Four posts hold two horizontal rails above the floor of a laboratory instrument, and the rails carry a trough with eight heated stations. The gap from the floor's upper face to the rail's underside is 135.3 mm; an M5 screw comes through the 1.5 mm floor from below and another through the 3 mm rail from above, both 12 mm long and on the post's axis. Each post bears up to about 55 N downward, the nearest connector nut lies 17 mm from its axis, and 400 posts are needed a year.

The load is small, so length and threads decide this part. I turn it from 6061 aluminium bar: both faces come out square to the axis, and the length of 135.3 mm, which levels the rails, is easy to hold.

The diameter is 16 mm. That leaves 5.5 mm of metal round each M5 thread and a broad seat that keeps the post upright, and it stays well clear of the connector nut. With the threaded hole taken out, 181 mm² remains, so 55 N gives only 0.3 MPa.

The holes are 14 mm deep. The lower screw reaches 10.5 mm into the post and the upper one 9 mm, so neither bottoms out. Both ends are alike, so the post can't be fitted upside down. Chamfers of 0.5 mm break the edges.

The part in build123d (millimetres):

```python
"""Leg."""

from build123d import *

SHEET = 1.5
Z_BASE = 10
Z_SEAM = 125
Z_FLOOR = Z_BASE + SHEET
STATION_T = 1.2
STATION_LIP = 26
RAIL_T = 3
LEG_D = 16
LEG_THREAD = 14
Z_FLANGE = Z_SEAM + STATION_LIP
Z_RAIL = Z_FLANGE - STATION_T  # its top
LEG_L = Z_RAIL - RAIL_T - Z_FLOOR
LOW = (Align.CENTER, Align.CENTER, Align.MIN)
UP = (0, 0, 1)
DOWN = (0, 0, -1)
RIGHT = (1, 0, 0)
BACK = (0, 1, 0)


def at(x, y, z, way=UP, across=None):
    """A place whose z axis points that way."""
    return Location(Plane((x, y, z), across or (BACK if way[0] else RIGHT), way))


with BuildPart() as leg:
    Cylinder(LEG_D / 2, LEG_L, align=LOW)
    chamfer(leg.edges().filter_by(GeomType.CIRCLE), 0.5)
    with Locations(at(0, 0, 0, DOWN), at(0, 0, LEG_L)):
        Hole(5 / 2, LEG_THREAD)  # M5

result = leg.part
```
